A pneumatic gripper that picks drink cans has to stand out from a sloping face of a robot's tool hub, and this part joins the two. With x down the slope from the hub's apex and z out of the face, the hub has M4 threads at x = 55, y ±7.5; its face ends at x = 63.6, and its side then falls away to x = 67.2, z = −3.5. The gripper's rear face, 30 mm wide, lies at x = 77 and reaches from z = −10 to 14, with M4 threads at y ±10, z = −5.5; a can loads it with 12 N, 140 mm ahead of that face, the gripper adds a little more, and 200 brackets are needed a year.

One face lies along the slope and the other stands across it, so the bracket is an angle, milled from one block of 6061-T6. A bent sheet would be cheaper, but its bend radius would take room that the screw heads need.

The foot is 8 mm thick and 26 mm long, and two M4 screws hold it to the hub. The leg is 5 mm thick and covers the gripper's whole rear face, 30 × 24 mm. It reaches 10 mm below the foot, because the gripper's threads are down there, beyond the end of the hub's face. The heads lie at the back of the leg, 2 mm under the foot and just clear of the hub's corner.

Can and gripper together give about 1.9 N m. Across its two holes the leg has 21 mm of width left, and there that is 1,900 / 87.5 = 22 MPa. If the gripper tips about its lower edge, 4.5 mm below the screws, each M4 holds about 210 N, which is easy for it.

The part in OpenSCAD (millimetres):

```openscad
// Gripper bracket.

$fn = 96;

CLEAR = 4.5;  // M4
BREAK_OUT = 0.5;  // a cutter goes so far past the wall

HUB_SCREWS = [[55, 7.5], [55, -7.5]];
ARM_T = 8;
ARM_START = 46;
BRACKET_FOOT = 72;
GRIPPER_X = 77;
GRIPPER_HALF = 15;
GRIPPER_Z = 2;
GRIPPER_T = 24;
GRIPPER_SCREWS = [[-10, -5.5], [10, -5.5]];
CORNER_R = 1.5;
BRACKET_LOW = GRIPPER_Z - GRIPPER_T / 2;
BRACKET_HIGH = GRIPPER_Z + GRIPPER_T / 2;

module oblong(u0, u1, v0, v1, r) {
    translate([u0 + r, v0 + r])
        offset(r = r)
            square([u1 - u0 - 2 * r, v1 - v0 - 2 * r]);
}

// Clears the space behind the gripper plate between two levels.
module step(z0, z1) {
    translate([ARM_START - BREAK_OUT, -GRIPPER_HALF - BREAK_OUT, z0])
        cube([BRACKET_FOOT - ARM_START + BREAK_OUT, 2 * (GRIPPER_HALF + BREAK_OUT), z1 - z0]);
}

module bracket() {
    difference() {
        translate([0, 0, BRACKET_LOW])
            linear_extrude(GRIPPER_T)
                oblong(ARM_START, GRIPPER_X, -GRIPPER_HALF, GRIPPER_HALF, CORNER_R);

        step(ARM_T, BRACKET_HIGH + BREAK_OUT);
        step(BRACKET_LOW - BREAK_OUT, 0);

        for (p = HUB_SCREWS)
            translate([p[0], p[1], -BREAK_OUT])
                cylinder(d = CLEAR, h = ARM_T + 2 * BREAK_OUT);

        for (p = GRIPPER_SCREWS)
            translate([BRACKET_FOOT - BREAK_OUT, p[0], p[1]])
                rotate([0, 90, 0])
                    cylinder(d = CLEAR, h = GRIPPER_X - BRACKET_FOOT + 2 * BREAK_OUT);
    }
}

bracket();
```
